The right wing of a drone ends in an open section of two 1 mm skins, 331 mm long from 35 mm ahead of the spar's axis to 296 mm behind it and 15 per cent thick, and needs a smooth closed end that reaches out no more than 160 mm. The skins stop 197 mm behind the axis, where an aileron begins whose end stays 3 mm short of the wing's end; its 4 mm hinge wire comes out 209 mm behind the axis on the chord plane, ends in a flat 8 mm wide with a 3.2 mm hole 28 mm beyond the wing's end, and must be held there by one small screw, yet draw straight out for service. Between the skins, a 6 mm plywood web stands along their rear edge and ends 6 mm short of the wing's end, and the last hinge tongue ends 11.5 mm short of it. Air loads come to about 60 N, it meets sun and salt spray, and we build 24 a year.

A rounded, turned-up end with an inside recess would need a split mould. At 24 a year, printing it in PA12 costs no tooling.

The tip reaches out 134 mm and rises as it narrows. The wall is 1.6 mm, enough for 60 N spread over the surface. The trailing edge thickens outboard by up to 0.5 mm a side, so that it stays printable.

A spigot 9 mm long fits inside the skins with 0.1 mm for glue. It is open in the middle, which also lets the powder out of the room ahead of the hinge wire. Behind it, a wall nearly 5 mm thick closes the tip against the aileron. The room behind the wire, some 61 cm3, opens into the front one only through a slit 3 mm wide, which alone would leave its powder caked inside. So that wall has an 8 mm hole into the rear room, 230 mm behind the axis and 3 mm above the chord plane, which is plugged flush once the powder is out.

The hinge wire runs in a 4.4 mm hole with solid material round it, then into a groove 8.8 mm wide that is open below. Its flat end lies there under one tapping screw, in a 2.3 mm hole. The groove runs on outward until the tip has risen clear, so with the screw out the wire pulls straight out.

The model, in build123d:

```python
"""Right wing tip. X points aft from the spar's axis, Y outboard, with the wing's end at 3340, and Z up from the chord plane."""

import math
from bisect import bisect
from functools import cache
from build123d import *

BOND = 0.1  # glue line
PLY = 6
WING_FOIL = (((0, -278, 382), (3340, -35, 296)), 0.15, 0.02)  # (station, leading edge, trailing edge); NACA 2415
SKIN = 1.0
TIP_WALL = 1.6
FLAP_Y = 862
SPLIT_Y = 2335
TIP_Y = 3340
AILERON_COVE = 197
WING_TIP = [(TIP_Y, -35, 296, 0, 1), (3380, -18, 299, 5, 0.92), (3416, 6, 303, 10, 0.8), (3446, 44, 306, 16, 0.68), (3464, 90, 306, 21, 0.58), (3474, 135, 304, 24, 0.35)]  # station, edges, rise, thickness
TIP_BLUNT = 0.5  # keeps the tip's trailing edge 1 thick
HINGE_WIRE = 4
WIRE_EYE = {"aileron": 3368, "tail": 308}
TAIL_FOIL = (((0, -75, 255), (100, -75, 255)), 0.125, 0)  # thickness
TAIL_Y = (-526, -58)
SURFACES = {
    "flap": dict(foil=WING_FOIL, ends=(FLAP_Y, SPLIT_Y - 3), nose=175, lean=(50, 3), hinge=(180, -30), servo=(90, -3), eye=(205, -62), blade=(199, 215), foot=(195, 225, 9), leverage=0.64, range=[0, 35], speed=20),
    "aileron": dict(foil=WING_FOIL, ends=(SPLIT_Y + 5, TIP_Y - 3), nose=200, lean=(22, 22), hinge=(209, 0), servo=(128, 5), eye=(228, -39), blade=(221, 234), foot=(218, 244, 5), leverage=0.79, range=[-20, 20], speed=140),
    "tail": dict(foil=TAIL_FOIL, ends=(TAIL_Y[0] + 2.5, 190), nose=157, lean=(27, 27), hinge=(166, 0), servo=(58, 0), eye=(178, -31), blade=(174, 186), foot=(172, 196, 6), leverage=0.8, range=[-25, 25], speed=140),
}


def steps(first, last, count):
    return [first + (last - first) * k / count for k in range(count + 1)]


def slab(x=(-5000, 5000), y=(-5000, 5000), z=(-5000, 5000)):
    """A box between two values on each axis."""
    (x0, x1), (y0, y1), (z0, z1) = sorted(x), sorted(y), sorted(z)
    return Solid.make_box(x1 - x0, y1 - y0, z1 - z0, Plane((x0, y0, z0)))


def rod(d, start, end):
    """A cylinder from one point to another."""
    way = Vector(end) - Vector(start)
    return Solid.make_cylinder(d / 2, way.length, Plane(Vector(start), z_dir=way))


def cut(*shapes):
    add(shapes, mode=Mode.SUBTRACT)


def handed(part, side):
    """The starboard piece (side 1), or its mirror image."""
    return part if side > 0 else mirror(part, Plane.XZ)


def eased(rows, x):
    """The row at x, on smooth curves that pass through the rows and never overshoot them."""
    k = min(max(bisect([r[0] for r in rows], x) - 1, 0), len(rows) - 2)
    step = rows[k + 1][0] - rows[k][0]
    t = (x - rows[k][0]) / step

    def slope(j, i):
        near = rows[max(j - 1, 0):j + 2]
        rates = [(b[i] - a[i]) / (b[0] - a[0]) for a, b in zip(near, near[1:])]
        p, q = rates[0], rates[-1]
        return 2 * p * q / (p + q) if p * q > 0 else 0

    return [(1 + 2 * t) * (1 - t) ** 2 * rows[k][i] + t * t * (3 - 2 * t) * rows[k + 1][i]
            + step * t * (1 - t) * ((1 - t) * slope(k, i) - t * slope(k + 1, i)) for i in range(1, len(rows[0]))]


def crossing(inside, a, b):
    """Where the test stops holding, between a (it holds) and b."""
    for _ in range(40):
        a, b = ((a + b) / 2, b) if inside((a + b) / 2) else (a, (a + b) / 2)
    return a


def curve(points):
    return Edge.make_spline(points, parameters=list(range(len(points))))


def naca(f, side, thickness, camber):
    """Height of a four-digit NACA section, as a part of its chord, at the part f of it."""
    half = 5 * thickness * (0.2969 * math.sqrt(f) - 0.126 * f - 0.3516 * f ** 2 + 0.2843 * f ** 3 - 0.1015 * f ** 4)
    return camber * (1 - ((f - 0.4) / (0.4 if f < 0.4 else 0.6)) ** 2) + side * half


def foil_point(foil, y, f, side, inset=0):
    """A point on the upper (side 1) or lower surface at the station y, or inset inside it."""
    (lead, trail), shape = eased(foil[0], y), foil[1:]
    a, b = max(f - 1e-7, 0), f + 1e-7
    way = Vector(b - a, 0, naca(b, side, *shape) - naca(a, side, *shape)).normalized() if f else Vector(0, 0, side)
    return Vector(lead + f * (trail - lead) + side * way.Z * inset, y, naca(f, side, *shape) * (trail - lead) - side * way.X * inset)


def foil_part(foil, y, x, side=1, inset=0):
    """The part of the chord at which that surface reaches x."""
    return crossing(lambda f: foil_point(foil, y, f, side, inset).X < x, 0, 1)


def foil_points(foil, y, inset=0, end=None):
    """Points round the nose, from the upper surface at x = end (the trailing edge, if none) to the lower one."""
    last = {side: 1 if end is None else foil_part(foil, y, end, side, inset) for side in (1, -1)}
    return [foil_point(foil, y, last[side] * t * t, side, inset) for side, run in ((1, steps(1, 0, 16)), (-1, steps(0, 1, 16)[1:])) for t in run]


def foil_loop(points):
    return Wire([curve(points), Edge.make_line(points[-1], points[0])])


def foil_body(foil, stations, inset=0, end=None):
    return Solid.make_loft([foil_loop(foil_points(foil, y, inset, end)) for y in stations], ruled=True)


def tip_body(foil, rows, inset=0, start=0.0, blunt=0.0):
    """A rounded tip through rows of station, edges, rise and thickness; with inset, the room inside it. Its trailing edge gains blunt a side toward its end."""
    first, last, loops = rows[0][0] + start, rows[-1][0] - 14 * inset, []
    for y in (first + (last - first) * (1.5 * t - 0.5 * t ** 2.6) for t in steps(0, 1, 14)):
        lead, trail, rise, thickness = eased(rows, y)
        edges = (lead + 2 * inset, trail - 14 * inset)
        thick, camber = ((part * thickness * (trail - lead) - less) / (edges[1] - edges[0]) for part, less in ((foil[1], 2.1 * inset), (foil[2], 0)))
        points, gain = foil_points((((0, *edges), (1, *edges)), thick, camber), 0), blunt * (y - first) / (last - first) / (trail - lead)
        loops.append(foil_loop([p + Vector(0, y, rise + math.copysign(gain * (p.X - lead), len(points) / 2 - k)) for k, p in enumerate(points)]))
    return Solid.make_loft(loops)


def wire_guide(kind, first):
    """What a hollow tip keeps solid round a hinge wire."""
    x, eye = SURFACES[kind]["hinge"][0], WIRE_EYE[kind]
    return rod(HINGE_WIRE + 5, (x, first, 0), (x, eye, 0)), slab((x - 7, x + 7), (eye - 20, eye + 90))


def wire_recess(kind, first):
    """In a tip: the hinge wire's way, the recess for its flat end, and its screw's hole."""
    x, eye = SURFACES[kind]["hinge"][0], WIRE_EYE[kind]
    cut(rod(HINGE_WIRE + 0.4, (x, first, 0), (x, eye - 11, 0)), slab((x - 4.4, x + 4.4), (eye - 12, eye + 90), (-40, HINGE_WIRE / 2 + 0.05)), rod(2.3, (x, eye, 0), (x, eye, 8.5)))


@cache
def make_wing_tip(side):
    """Rounded and turned up; its spigot is bonded between the skins."""
    if side < 0:
        return handed(make_wing_tip(1), side)
    with BuildPart() as tip:
        add(tip_body(WING_FOIL, WING_TIP, start=0.2, blunt=TIP_BLUNT))
        add(foil_body(WING_FOIL, (TIP_Y - 9, TIP_Y + 2), SKIN + BOND, AILERON_COVE - PLY - 1))
        cut(tip_body(WING_FOIL, WING_TIP, TIP_WALL, 5) - wire_guide("aileron", TIP_Y), foil_body(WING_FOIL, (TIP_Y - 12, TIP_Y + 7), SKIN + 2.5, AILERON_COVE - PLY - 4))
        wire_recess("aileron", TIP_Y - 1)
        cut(rod(8, (230, TIP_Y - 1, 3), (230, TIP_Y + 10, 3)))  # powder leaves the room behind the wire here; plugged afterwards
    return tip.part


result = make_wing_tip(1)
```
